- Upper deck of a six-rotor drone; it ties six arm hinges together and carries the avionics. 150 a year.
- Datum: aircraft centre, X to the nose.
- Hinge blocks at 30, 90, 150, 210, 270 and 330 degrees, each with M3 threads at radii 146.5 and 179 mm, 14.5 mm either side of the heading.
- M3 posts at radius 162 and 122.5 mm on 60, 120, 240 and 300 degrees, and at X -181. The inner four also take the canopy's screws.
- Antenna, 52 mm across, centred at X 188: three M3 on a 30 mm circle, one toward the nose.
- Soft mounts for 6 mm holes at (±24, ±32); cable grommets for 16 mm holes at X ±70.
- Arm plugs lie below, at radii 60 to 77 mm on each heading. Beside each stands a small signal plug, 59 mm out along the heading and 13.5 mm to its clockwise side seen from above, its top 25 mm under the deck. Fingers must reach both with the canopy off.
- Each arm pushes inward with up to 780 N in the deck's plane.
- Outdoors, damp; cost matters.

The loads lie in the plane, so a flat sheet does the job. I route it from 3 mm phenolic laminate. Four screws share an arm's 780 N, so each hole bears 195 / (3 x 3) = 22 MPa. That doesn't call for dearer carbon sheet.

The outline follows the load. A lobe at each heading runs out to about 186 mm, 7 mm past the outer screws, and the edge draws in between the lobes. Beside the tail it draws in sooner: at 150 and 210 degrees the outer screw nearest the tail has only 4.2 mm from its centre to the edge, which leaves 2.5 mm of sheet outside the hole. In flight the arms push inward, away from that edge. On the ground their weight pulls outward, and harder in a rough landing; but even 195 N on this hole would shear the sheet outside it at only 195 / (2 x 2.5 x 3) = 13 MPa, so this is enough. A tongue reaches X 225 to carry the whole antenna.

Over each arm plug I cut a rounded window, 56 mm along the heading and 42 mm wide, for finger and thumb. It starts at radius 50 mm, so the plug can be gripped and drawn outward. The signal plug's centre lies 3 mm inside the window's edge; the 25 mm of height above it lets a fingertip in under the sheet, round its far side. About 29 mm of sheet stays between neighbouring windows, though a 16 mm grommet hole takes up part of it at two places. All M3 holes are 3.4 mm, which lets one plate settle on six blocks and nine posts.

The model, in FreeCAD:

```python
"""Top plate."""

import math
import FreeCAD as App
import Part
from FreeCAD import Vector

ARM_HEADINGS = (30, 90, 150, 210, 270, 330)
PLATE_T = 3
LOBE_R, LOBE_CORNER, LOBE_CORNER_R = 187, (184, 49), 28
VALLEY_R, VALLEY_FILLET = 161, 50
NOSE_X, NOSE_HALF, NOSE_ROOT = 225, 37, (186, 54)
TAIL_X, TAIL_HALF = 188, 30
M3_CLEAR = 3.4
RIM_POST_R, TAIL_POST_R = 162, 181
CANOPY_SCREW_R, CANOPY_SCREW_ANGLES = 122.5, (60, 120, 240, 300)
WINDOW_R, WINDOW_L, WINDOW_W = 78, 56, 42  # under the canopy, for finger and thumb at both plugs of each arm
CABLE_X = 70
TOP_GROMMET = (11, 16, 18)
PIVOT_R = 197
BLOCK_SCREWS = [(x, y) for x in (-50.5, -18) for y in (14.5, -14.5)]
GNSS_X = 188
GNSS_PCD = 30
DAMPER_NECK = 6
DAMPERS = [(x, y) for x in (24, -24) for y in (32, -32)]


def polar(r, angle):
    return r * math.cos(math.radians(angle)), r * math.sin(math.radians(angle))


def turned(x, y, angle):
    c, s = polar(1, angle)
    return x * c - y * s, x * s + y * c


BLOCK_HOLES = [turned(PIVOT_R + x, y, a) for a in ARM_HEADINGS for x, y in BLOCK_SCREWS]
RIM_POSTS = [polar(RIM_POST_R, a) for a in CANOPY_SCREW_ANGLES] + [(-TAIL_POST_R, 0)]
CANOPY_POSTS = [polar(CANOPY_SCREW_R, a) for a in CANOPY_SCREW_ANGLES]
GNSS_HOLES = [polar(GNSS_PCD / 2, a) for a in (0, 120, 240)]
TOP_PORTS = [(CABLE_X, 0), (-CABLE_X, 0)]
TOP_HOLES = BLOCK_HOLES + RIM_POSTS + CANOPY_POSTS + [(GNSS_X + x, y) for x, y in GNSS_HOLES]


def rounded_outline(corners):
    """A closed outline through (x, y, corner radius)."""
    points = [Vector(x, y, 0) for x, y, _ in corners]
    starts, ends, arcs = [], [], []
    for i, (x, y, radius) in enumerate(corners):
        p = points[i]
        if not radius:
            starts.append(p)
            ends.append(p)
            arcs.append(None)
            continue
        back = (points[i - 1] - p).normalize()
        ahead = (points[(i + 1) % len(points)] - p).normalize()
        half = back.getAngle(ahead) / 2
        setback = radius / math.tan(half)
        start, end = p + back * setback, p + ahead * setback
        middle = p + (back + ahead).normalize() * (radius / math.sin(half) - radius)
        starts.append(start)
        ends.append(end)
        arcs.append(Part.Arc(start, middle, end).toShape())
    edges = []
    for i, arc in enumerate(arcs):
        if arc:
            edges.append(arc)
        edges.append(Part.LineSegment(ends[i], starts[(i + 1) % len(starts)]).toShape())
    return Part.Face(Part.Wire(edges))


def both_sides(half):
    return list(half) + [(x, -y, r) for x, y, r in reversed(half) if abs(y) > 1e-6]


def scalloped_outline(nose):
    """A lobe at each arm, valleys between them, a short tail and, on the top plate, the antenna's tongue."""
    x, y = LOBE_CORNER
    lobe = lambda a: [(*turned(x, -y, a), LOBE_CORNER_R), (*polar(LOBE_R, a), 200), (*turned(x, y, a), LOBE_CORNER_R)]
    valley = lambda a: [(*polar(VALLEY_R, a), VALLEY_FILLET)]
    front = [(NOSE_X, NOSE_HALF, 32), (*NOSE_ROOT, 0)] if nose else valley(0) + lobe(30)[:1]
    tail = [(*turned(x - 7, y - 5, 150), 20), (-TAIL_X, TAIL_HALF, 15)]
    return rounded_outline(both_sides(front + lobe(30)[1:] + valley(60) + lobe(90) + valley(120) + lobe(150)[:2] + tail))


def window(angle):
    """A slot lying along the arm's heading."""
    r = WINDOW_W / 2
    x0, x1 = WINDOW_R - WINDOW_L / 2 + r, WINDOW_R + WINDOW_L / 2 - r
    slot = Part.Wire([
        Part.LineSegment(Vector(x0, -r, 0), Vector(x1, -r, 0)).toShape(),
        Part.Arc(Vector(x1, -r, 0), Vector(x1 + r, 0, 0), Vector(x1, r, 0)).toShape(),
        Part.LineSegment(Vector(x1, r, 0), Vector(x0, r, 0)).toShape(),
        Part.Arc(Vector(x0, r, 0), Vector(x0 - r, 0, 0), Vector(x0, -r, 0)).toShape(),
    ])
    solid = Part.Face(slot).extrude(Vector(0, 0, PLATE_T))
    return solid.rotated(Vector(0, 0, 0), Vector(0, 0, 1), angle)


def holes(places, diameter):
    return [Part.makeCylinder(diameter / 2, PLATE_T, Vector(x, y, 0)) for x, y in places]


plate = scalloped_outline(nose=True).extrude(Vector(0, 0, PLATE_T))
cutters = [window(a) for a in ARM_HEADINGS]
cutters += holes(TOP_PORTS, TOP_GROMMET[1])
cutters += holes(DAMPERS, DAMPER_NECK)
cutters += holes(TOP_HOLES, M3_CLEAR)

result = plate.cut(cutters)
Part.show(result)
```
